One half of the frame of an artificial hand, this part closes the mechanism from the thumb side. Take the origin on the hand's axis at the floor of the base's channel, x forward, y to the back of the hand, z to the thumb side. The channel is 20.4 mm wide and 1.5 mm deep, with clearance holes for M4 at z = 9, y = ±5.5, open from behind. Three 5 mm pivots run along z at (20.5, 2), (52.5, 10) and (38.5, -14), and the moving parts under this one end at z = 17.2.

A spring anchor, flush at z = 17.5, turns on the first pivot; it has M3 threads 8 mm out at 225, 150 and 300 degrees, and must be fixable there or 30 degrees to either side. A 9 mm bar, which runs on past this part to z = 29.5, circles the second pivot at 10 mm from 3 degrees and must stop at 42 degrees, with 220 N. An adjuster at (47.3, -5.8) needs a box spanner 12 mm outside. Fingertips 100 mm ahead take 100 N sideways. 200 are needed yearly.

A flat cheek with one bent foot does the whole job, so it is laser-cut from 2.5 mm S355 and bent at 4 mm inner radius. The foot is 20 mm wide and keyed by the channel. Two M4 threads in it take screws from behind. Their holes' edges are only 2.5 mm from the bend, which would distort them, so they are drilled and tapped after bending.

The sideways knock makes 10 N m. Shared with the opposite cheek, 37.5 mm away, that is 270 N. It bends the foot between screws and cheek over 9.75 mm; across the 12 mm left beside the threads this gives about 210 MPa, against 355 at yield. The cheeks' own sideways bending adds to it, so the frame has to be tested.

The pivot holes are reamed to 5 mm, since a laser's edge is too rough for a pin's fit. Holes at 225, 180 and 270 degrees each meet one thread of the spring anchor, at 0, +30 and -30 degrees. A horn beside the second pivot stops the bar in a seat of its own curve. A 6.5 mm radius bite lets the box spanner through. Zinc plating protects the cut edges.

The part in CadQuery (millimetres):

```python
"""Upper chassis. The axes are the brief's, but the origin lies 14.5 mm further back: the channel's floor is at x = 14.5."""

import math
import cadquery as cq

M3_HOLE = 3.4
M4 = 4
PIN_CHAMFER = 0.3
RUN = 0.04  # the bar's play in its seat, on the diameter
BASE_FRONT = 16
CHANNEL_DEPTH = 1.5
CHASSIS_SCREWS = [(x, y) for x in (-9, 9) for y in (-5.5, 5.5)]
SPINDLE, KNUCKLE, THUMB_PIVOT = (35, 2), (67, 10), (53, -14)
SHEET, BEND_R, CHEEK = 2.5, 4, 17.5  # the cheeks' inner faces stand at plus and minus CHEEK
WEB_W, WEB_END, NOSE_R, SPANNER_BITE_R = 20, 1, 5, 6.5
HORN_AT, HORN_ANGLE, HORN_R, HORN_LEAD = 7.5, 80, 3, 2.5  # from the knuckle: the open hand's bar lands on the horns of both cheeks
PIN_D = 5
END_PLAY = 0.3
PULLEY_TURN = 127
CRANK_R, CRANK_ANGLE = 7.5, 173  # 6 degrees past dead centre: the carrying lock
LEVER_R = 16
LEVER_ANGLE = 238
CROSS_R = 12
CROSS_THUMB_ANGLE = 43
SPACER_SCREW_R = 8
SETTINGS = [(225, 0), (180, 30), (270, -30)]  # a hole in the cheek, and the further preload at which one in the spacer meets it: 15, 17 or 13 N on a 13 mm block
BAR = (77, 10.5)
BAR_R = 4.5


def polar(centre, radius, angle):
    return centre[0] + radius * math.cos(math.radians(angle)), centre[1] + radius * math.sin(math.radians(angle))


def heading(a, b):
    return math.degrees(math.atan2(b[1] - a[1], b[0] - a[0]))


def across(x):
    """A plane across the arm at x. Its z runs along the arm, and its x to the thumb side."""
    return cq.Plane(origin=(x, 0, 0), xDir=(0, 0, 1), normal=(1, 0, 0))


def finger_turn(pulley_turn):
    crank = polar(SPINDLE, CRANK_R, CRANK_ANGLE - pulley_turn)
    reach = math.dist(KNUCKLE, crank)
    return heading(KNUCKLE, crank) % 360 + math.degrees(math.acos((reach ** 2 + LEVER_R ** 2 - DRIVE_LINK_L ** 2) / (2 * reach * LEVER_R))) - LEVER_ANGLE


FLIPPED = cq.Location((0, 0, 0), (1, 0, 0), 180)
WEB_BACK = BASE_FRONT - CHANNEL_DEPTH
CHEEK_ROOT = WEB_BACK + SHEET + BEND_R
CHEEK_OUT = CHEEK + SHEET
CRANK, LEVER = polar(SPINDLE, CRANK_R, CRANK_ANGLE), polar(KNUCKLE, LEVER_R, LEVER_ANGLE)
CROSS_THUMB = polar(THUMB_PIVOT, CROSS_R, CROSS_THUMB_ANGLE)
DRIVE_LINK_L = math.dist(CRANK, LEVER)
CHEEK_SCREWS = [polar(SPINDLE, SPACER_SCREW_R, angle) for angle, _ in SETTINGS]
PIVOTS = (SPINDLE, KNUCKLE, THUMB_PIVOT)


def turned(profile):
    """A round piece about z, from the (radius, z) corners of its half section."""
    return cq.Workplane("XZ").polyline(profile).close().revolve(360, (0, 0, 0), (0, 1, 0))


def seat(d, depth):
    """A reamed hole down from z = 0, with a lead-in."""
    return turned([(0, 0), (d / 2 + PIN_CHAMFER, 0), (d / 2, -PIN_CHAMFER), (d / 2, -depth), (0, -depth)])


def between(a, ra, b, rb):
    """Two circles and what lies between them."""
    angle = heading(a, b)
    lean = math.degrees(math.acos((ra - rb) / math.dist(a, b)))
    return (
        cq.Workplane("XY")
        .moveTo(*polar(a, ra, angle - lean))
        .lineTo(*polar(b, rb, angle - lean))
        .threePointArc(polar(b, rb, angle), polar(b, rb, angle + lean))
        .lineTo(*polar(a, ra, angle + lean))
        .threePointArc(polar(a, ra, angle + 180), polar(a, ra, angle - lean))
        .close()
    )


def cheek_plate():
    """A cheek from the end of its bend outward."""
    corners = [(CHEEK_ROOT + SHEET, -WEB_W / 2), (CHEEK_ROOT + SHEET, WEB_W / 2)]
    low, high = (polar(pivot, NOSE_R, heading(pivot, corner) + side * math.degrees(math.acos(NOSE_R / math.dist(pivot, corner))))
                 for pivot, corner, side in zip((THUMB_PIVOT, KNUCKLE), corners, (1, -1)))
    front = heading(THUMB_PIVOT, KNUCKLE) - 90
    reach, shut = math.dist(KNUCKLE, BAR), heading(KNUCKLE, BAR)
    opened = shut + finger_turn(PULLEY_TURN)

    plate = (
        cq.Workplane("XY")
        .moveTo(CHEEK_ROOT, -WEB_W / 2)
        .lineTo(*corners[0])
        .lineTo(*low)
        .tangentArcPoint(polar(THUMB_PIVOT, NOSE_R, front), relative=False)
        .lineTo(*polar(KNUCKLE, NOSE_R, front))
        .tangentArcPoint(high, relative=False)
        .lineTo(*corners[1])
        .lineTo(CHEEK_ROOT, WEB_W / 2)
        .close()
        .extrude(SHEET)
    )
    horn = between(KNUCKLE, NOSE_R, polar(KNUCKLE, HORN_AT, HORN_ANGLE), HORN_R).extrude(SHEET)

    # the bar's swing
    r, end = BAR_R + END_PLAY, opened - HORN_LEAD
    middle = (shut + end) / 2
    swing = (
        cq.Workplane("XY")
        .moveTo(*polar(KNUCKLE, reach - r, shut))
        .threePointArc(polar(KNUCKLE, reach - r, middle), polar(KNUCKLE, reach - r, end))
        .threePointArc(polar(polar(KNUCKLE, reach, end), r, end + 90), polar(KNUCKLE, reach + r, end))
        .threePointArc(polar(KNUCKLE, reach + r, middle), polar(KNUCKLE, reach + r, shut))
        .threePointArc(polar(BAR, r, shut - 90), polar(KNUCKLE, reach - r, shut))
        .close()
        .extrude(SHEET)
    )
    # and its seat
    bar_seat = cq.Workplane("XY").moveTo(*polar(KNUCKLE, reach, opened)).circle(BAR_R + RUN / 2).extrude(SHEET)
    # lets a box spanner onto the eccentric, and clears the drive link's pin
    spanner_bite = cq.Workplane("XY").moveTo(*CROSS_THUMB).circle(SPANNER_BITE_R).extrude(SHEET)
    return plate.union(horn).cut(swing).cut(bar_seat).cut(spanner_bite)


def chassis_half(side):
    """A cheek and its half of the web; side is 1 for the upper, -1 for the lower. The mechanism is stacked on the lower, and the upper goes on last."""
    bend = (CHEEK_ROOT, side * (CHEEK - BEND_R))
    half = (
        cq.Workplane("XZ")
        .moveTo(WEB_BACK, side * WEB_END)
        .lineTo(WEB_BACK, bend[1])
        .threePointArc(polar(bend, BEND_R + SHEET, side * 135), (CHEEK_ROOT, side * CHEEK_OUT))
        .lineTo(CHEEK_ROOT, side * CHEEK)
        .threePointArc(polar(bend, BEND_R, side * 135), (WEB_BACK + SHEET, bend[1]))
        .lineTo(WEB_BACK + SHEET, side * WEB_END)
        .close()
        .extrude(WEB_W / 2, both=True)
    )
    half = half.union(cheek_plate().translate((0, 0, underside(side))))
    for mouth in pivot_mouths(side):
        half = half.cut(seat(PIN_D, 2 * SHEET).val().moved(mouth))
    screws = cq.Workplane(across(WEB_BACK)).pushPoints(CHASSIS_SCREWS).circle(M4 / 2).extrude(2 * SHEET)
    return half.cut(screws)


def underside(side):
    return CHEEK if side > 0 else -CHEEK_OUT


def pivot_mouths(side):
    """The holes' lead-ins face the way that the pins come from."""
    return [cq.Location((*pivot, -CHEEK)) if (pivot, side) == (SPINDLE, -1) else cq.Location((*pivot, underside(side))) * FLIPPED
            for pivot in PIVOTS]


cheek_holes = (
    cq.Workplane("XY", origin=(0, 0, CHEEK))
    .pushPoints(CHEEK_SCREWS)
    .circle(M3_HOLE / 2)
    .extrude(2 * SHEET)
)

result = chassis_half(1).cut(cheek_holes)
```
